A patrol robot shows its outline at night by white lamps that wrap round its chassis corners. This lens closes one such window and carries the lamps behind it.

Datum: the upright line where the outer faces of side and end would meet. The end face is swept back 12°, so the faces turn through 78°, with a 40 mm outside radius. The skin is 2.28 mm thick.

- The window is 26 mm high. From the datum it runs 104 mm along the side and 140 mm along the end, where its end slants to 122 mm at the top.
- The outside should be flush, and the light even.
- Two circuit boards, 70 × 22 × 1.6 mm, are centred 72 mm along the side and 82 mm along the end, their LED faces 12 mm behind the skin. They are put in from above.
- Rain, sun, −20 to 60 °C, passing knocks. The chassis is open below; the boards are coated and have sealed plugs.
- 400 a year of this hand.

The lens must diffuse light, survive knocks and carry the LED board, so it is one moulding in opal polycarbonate, of a UV-stabilised grade against the sun. A bent strip would need a separate board holder.

Everything is shaped to leave the tool along the upright direction, with 0.5° of draft. A flange, 2.2 mm thick at its foot and 1.6 mm at its top, follows the inside of the skin, and a pane stands forward from it to fill the window flush. The flange rises 7.6 mm above the pane but ends level with it below, so the whole underside is one flat plane where the tool can part. At each end the flange runs at least 12 mm past the window, as a land for sealant.

The pane has 0.3 mm of play above and below and 3 mm at its ends. Behind it an upright wall, 2.2 mm thick at its foot and 1.8 mm at its top, runs the length of the window and carries one flexible LED board, 12 mm behind the skin all the way round. Six bridges, 1.5 mm high, join the wall's foot to the flange and bear the board; 8 mm gaps between them drain. The board goes in from above and is pressed back onto the wall, where its own tape holds it, with a dab of sealant at each end.

The brief's two straight boards can't light the pane evenly. They leave no LED behind 74 mm of the window round the corner, where the lens lies barely 2 mm in front of the plane of either board's LEDs, nor behind the last 20 mm of the pane on the end. So the boards' designer is asked for one flexible board in their place, 212 × 22 mm and 0.3 mm thick with its tape; the pane takes up 208 mm of that length, so LEDs stand behind all of it. The tool is cut only once that board is agreed, as this lens has no place for the two.

Its LEDs stand in three rows 8 mm apart, and at most 10 mm apart in each row: the lens lies 12 − 2.2 = 9.8 mm in front of the board, and an opal pane blends LEDs that are no further apart than about that. Round the corner the lens's arc is 1.4 times as long as the board's, so there they stand at most 7 mm apart. Two tails of the board fold back over the wall's top, 92 mm along the side and 102 mm along the end, and carry its sealed plugs behind the wall.

The model, in CadQuery:

```python
"""Corner lens A. Moulded along z: a flange behind the skirt, a pane that fills the window, and a wall on bridges for the flexible LED board.

The skirt is the skin round the chassis. The origin lies on the ground under the robot's middle, with z up;
the brief's datum stands at x = 392.1, y = 295, and the window's lower edge is at z = 313.
"""

import math
import cadquery as cq

SKIN = 2.28
FLEX_T = 0.3  # the flexible LED board with its tape
SIDE_Y, END_X, KINK_Y, WING, CORNER_R = 295, 431, 112, 12, 40
CORNER_X = END_X - (SIDE_Y - KINK_Y) * math.tan(math.radians(WING))
LAMP_Z, LAMP_H, LAMP_SIDE, LAMP_WING, LAMP_SLANT, LAMP_LEAN = 313, 26, 104, 140, 18, 0.5
LENS_T, LENS_EAR, LENS_PLAY, LENS_DRAFT = 2.2, 12, 0.3, 0.5
LAMP_BOARD_H = 22
LAMP_BACK = 12
LAMP_FLOOR = 1.5
DRAIN_W, DRAIN_PITCH = 8, 35  # gaps between the bridges, counted from the datum


def sin(degrees):
    return math.sin(math.radians(degrees))


def cos(degrees):
    return math.cos(math.radians(degrees))


def plan(inset=0):
    """The chassis round the lamp's corner, seen from above."""
    side_y = SIDE_Y - inset
    corner_x = CORNER_X + (inset * sin(WING) - inset) / cos(WING)
    kink_x = END_X - inset / cos(WING)
    return (
        cq.Sketch()
        .polygon([(0, KINK_Y), (kink_x, KINK_Y), (corner_x, side_y), (0, side_y), (0, KINK_Y)])
        .vertices(">(1,1,0)")
        .fillet(CORNER_R - inset)
        .reset()
    )


def lamp_window(play=0, end_play=0):
    """The wrap-round window of a corner lamp on the +y side, with its slanted inner end."""
    low, high = LAMP_Z + play, LAMP_Z + LAMP_H - play
    end = CORNER_X - LAMP_SIDE + end_play
    side = (
        cq.Workplane("XZ", origin=(0, SIDE_Y - CORNER_R, 0))
        .polyline([(end, low), (CORNER_X + 30, low), (CORNER_X + 30, high), (end + LAMP_LEAN, high)])
        .close()
        .extrude(-(CORNER_R + 10))
    )
    swept_end = cq.Plane(origin=(CORNER_X, SIDE_Y, 0), xDir=(-sin(WING), cos(WING), 0), normal=(cos(WING), sin(WING), 0))
    wing = (
        cq.Workplane(swept_end)
        .polyline([(-20, low), (end_play - LAMP_WING, low), (end_play + LAMP_SLANT - LAMP_WING, high), (-20, high)])
        .close()
        .extrude(10, both=True)
    )
    return side.union(wing)


def strip(front, back, ear=0):
    """A strip seen from above, as long as the window, between two depths under the skirt's outside."""
    return (
        plan(front)
        .face(plan(back), mode="s")
        .push([(CORNER_X - LAMP_SIDE - ear + 100, SIDE_Y - LAMP_WING - ear + 100)])
        .rect(200, 200, mode="i")
        .reset()
    )


def moulded(sketch, height):
    """A sketch raised from the lens's lower edge, with draft."""
    return cq.Workplane("XY", origin=(0, 0, low)).placeSketch(sketch).extrude(height, taper=LENS_DRAFT)


low, high, wall = LAMP_Z + LENS_PLAY, LAMP_H + 7, SKIN + LAMP_BACK + FLEX_T

lens = moulded(strip(SKIN, SKIN + LENS_T, LENS_EAR), high)

pane = moulded(plan(), LAMP_H).intersect(lamp_window(LENS_PLAY, 3))
lens = lens.union(pane.cut(moulded(plan(SKIN + 1), high)))

# the wall that carries the LED board
lens = lens.union(moulded(strip(wall, wall + LENS_T), LAMP_FLOOR + LAMP_BOARD_H))

# bridges from the flange to the wall's foot, with gaps to drain
bridges = (
    strip(SKIN + LENS_T - 1, wall + 1)
    .push([(CORNER_X - k * DRAIN_PITCH, SIDE_Y) for k in (1, 2)])
    .rect(DRAIN_W, 40, mode="s")
    .reset()
    .push([(CORNER_X + k * DRAIN_PITCH * sin(WING), SIDE_Y - k * DRAIN_PITCH * cos(WING)) for k in (1, 2, 3)])
    .rect(40, DRAIN_W, angle=WING, mode="s")
    .reset()
)
lens = lens.union(moulded(bridges, LAMP_FLOOR))

result = lens
```
